Design the ring that closes a robot wrist's tilt bearing. The tilting half of the wrist turns very close above it, so height is scarce.

Measure from the fixed cheek's face, 126 mm across.

- Bearing: outer ring 96 mm across, its end 1 mm below the face, to be clamped.
- The cheek has eight M4 threads, evenly spaced on a 112 mm circle with the forearm's side midway between two, and a groove with an O-ring of 100 × 2 mm.
- The turning hub is 85 mm across; a lip seal of 85 × 95 × 4 mm runs on it and holds oil in.
- The tilting body passes 8 mm above the face. Nothing may touch it.
- The wrist can pull on the bearing with 310 N m and 4.5 kN: 50 N m and 300 N come from its load, the rest from its gears at peak torque.
- A 4 mm gauge blade finds the joint's zero at the rim, on the side toward the forearm.
- Yearly need: 400.

Eight millimetres of height decide the shape. The seal alone is 4 mm thick and needs a step under it, so the ring rises to 7 mm only in a collar of 100 mm round the seal. Outside that it is 5 mm high.

Cap heads on M4 screws would end at 9 mm and strike the tilting body. The eight screws are therefore countersunk and lie flush, 3 mm clear of it.

A spigot, 95.92 mm across and 1 mm deep, presses on the bearing's outer ring, while the flange starts 0.1 mm off the cheek. The clamping force so reaches the bearing first. Tightened, the flange tips until its rim rests on the cheek, 5.5 mm outside the screws, while the spigot bears on the ring 9 mm inside them. There, on a circle of 94 mm, the bearing pushes with 4 × 310/(8 × 0.094) + 4,500/8 = 2,210 N for each screw, and the lever raises that to 2,210 × 14.5/5.5 = 5,830 N. A countersunk M4 of class 8.8 can break at 5,600 N, so the eight screws must be of class 12.9, which bear 8,500 N.

The seal's bore is 95 mm, with a step to 91 mm below it. The rim has a notch 4 mm wide and 1.5 mm deep for the gauge. Turned from aluminium tube and painted, the ring needs no tooling of its own.

The part in CadQuery (millimetres):

```python
"""J5 retainer."""

import cadquery as cq

LEAD_IN = 0.5
EASY = 0.08
NOTCH = 4  # each axis is mastered with a gauge blade, which enters a notch in both of its links at zero
CLEARANCE = {3: 3.4, 4: 4.5, 5: 5.5, 6: 6.6, 8: 9, 10: 11, 12: 13.5, 16: 18}
CHEEK = 126
RETAINER_CIRCLE = 112
J5_BEARING = (80, 96, 8)

spigot = (J5_BEARING[1] - EASY) / 2
rim = (CHEEK - 2) / 2

# The (radius, z) corners of the turned piece; its square outside edges are chamfered.
half_section = [
    (spigot, -1),
    (spigot, 0.1),
    (rim - LEAD_IN, 0.1),
    (rim, 0.1 + LEAD_IN),
    (rim, 5 - LEAD_IN),
    (rim - LEAD_IN, 5),
    (50, 5),
    (50, 7 - LEAD_IN),
    (50 - LEAD_IN, 7),
    (47.5 + LEAD_IN, 7),
    (47.5, 7 - LEAD_IN),
    (47.5, 3),
    (45.5 + LEAD_IN, 3),
    (45.5, 3 - LEAD_IN),
    (45.5, -1 + LEAD_IN),
    (45.5 + LEAD_IN, -1),
]

piece = (
    cq.Workplane("XZ")
    .polyline(half_section)
    .close()
    .revolve(360, (0, 0), (0, 1))
)

# Countersunk screw holes
piece = (
    piece.copyWorkplane(cq.Workplane("XY", origin=(0, 0, 5)))
    .polarArray(RETAINER_CIRCLE / 2, 22.5, 360, 8)
    .cskHole(CLEARANCE[4], 9, 90)
)

# A mastering notch, from the bolt circle out through the rim of the face
notch = (
    cq.Workplane("XY", origin=(-RETAINER_CIRCLE / 2 - NOTCH, 0, 5 - 1.5))
    .slot2D(3 * NOTCH, NOTCH)
    .extrude(7.5)
)

result = piece.cut(notch, clean=False)
```
